- Front frame of a robot's camera head. It covers the gaps round two cameras and must stay out of their sight.
- Datum: the head's front face, y to the robot's left from its centre line, z up from the head's underside.
- The head's face spans y = -57 to 36 and is 70 mm high, with 5.5 mm bevels on its two corners at y = -57. The frame may run on to y = 45.
- Tracking camera: 108 x 24.5 mm, centre z = 54.5, front 2 mm ahead of the datum face. Fisheye lenses at y = -41 and 23 see 163 degrees. Its left end runs on past y = 44.
- Depth camera: 90 x 25 mm, centre z = 21.5, front 0.4 mm behind the datum face; lenses within y = ±37.
- The head takes 2.2 mm tapping screws at (±24, 4.5) and (0, 37).
- Knocks against tunnel walls are likely. Five a year.

Sight and protection pull against each other: the fisheyes should sit behind the frame's face, but barely. At 3 mm thick the frame stands 1 mm ahead of the tracking camera. Its window is 25.1 mm high, so the free angle is 2 x atan(12.55 / 1) = 171 degrees. Standing 2 mm ahead, the frame would leave 162, less than the lenses need.

The whole front of that camera therefore stands in the window. Only at the left does a bridge cross it, 4 mm wide and thinned to 0.8 mm, with 0.2 mm left to the camera. The bridge closes the frame where the camera runs on, and lies 17 mm from the nearer lens.

The depth camera's lenses need less, so its window is 80 x 22 mm and the frame covers the camera's edges, all but the last 1 mm of the left end, which reaches y = 45. The screws sit in the lands below and between the windows, where their heads stay under the fisheyes' view.

It is PETG printed on its face, with edges chamfered by 0.5 mm outside and 0.3 mm at the windows.

The part in CadQuery (millimetres):

```python
"""Bezel. Front frame of the head; the tracking camera's whole front stands in its upper window."""

import cadquery as cq

TAP_CLEAR = 2.5
LEAD_IN = 0.5
MOUTH = 0.3
HEAD_H = 70
HEAD_RIGHT = -57
HEAD_WALL = 2.5
HEAD_CORNER = 5.5
BEZEL_T, BEZEL_LEFT, BEZEL_SCREWS = 3, 44, [(-24, 4.5), (24, 4.5), (0, 37)]  # the screws' heads are out of the fisheyes' view
TRACKER = (12.5, 108, 24.5)
TRACKER_Z = 54.5
DEPTH_Z = 21.5
BAY_PLAY = 0.3
DEPTH_WINDOW, BEZEL_BRIDGE = (80, 22), (4, 0.8)


def head_outline(left):
    return cq.Workplane("YZ").polyline([
        (HEAD_RIGHT + HEAD_CORNER, 0),
        (left, 0),
        (left, HEAD_H),
        (HEAD_RIGHT + HEAD_CORNER, HEAD_H),
        (HEAD_RIGHT, HEAD_H - HEAD_CORNER),
        (HEAD_RIGHT, HEAD_CORNER),
    ]).close()


part = head_outline(BEZEL_LEFT).extrude(BEZEL_T).edges("|X").fillet(1)
part = part.faces("<X or >X").edges().chamfer(LEAD_IN)

right, high = HEAD_RIGHT + HEAD_WALL, TRACKER[2] + 2 * BAY_PLAY
width = BEZEL_LEFT - BEZEL_BRIDGE[0] - right
depth_window = (
    cq.Workplane("YZ", origin=(0, 0, DEPTH_Z))
    .rect(*DEPTH_WINDOW)
    .extrude(BEZEL_T)
    .edges("|X")
    .fillet(6)
)
tracker_window = (
    cq.Workplane("YZ", origin=(0, right + width / 2, TRACKER_Z))
    .rect(width, high)
    .extrude(BEZEL_T)
    .edges("|X")
    .fillet(5)
)
part = part.cut(depth_window).cut(tracker_window)
front = part.faces(">X").val()
part = part.newObject([edge for window in front.innerWires() for edge in window.Edges()]).chamfer(MOUTH)

# the camera's left end passes behind a bridge
part = part.cut(
    cq.Workplane("YZ", origin=(0, BEZEL_LEFT, TRACKER_Z))
    .rect(BEZEL_LEFT, high)
    .extrude(BEZEL_T - BEZEL_BRIDGE[1])
)
part = part.cut(cq.Workplane("YZ").pushPoints(BEZEL_SCREWS).circle(TAP_CLEAR / 2).extrude(BEZEL_T))

result = part
```
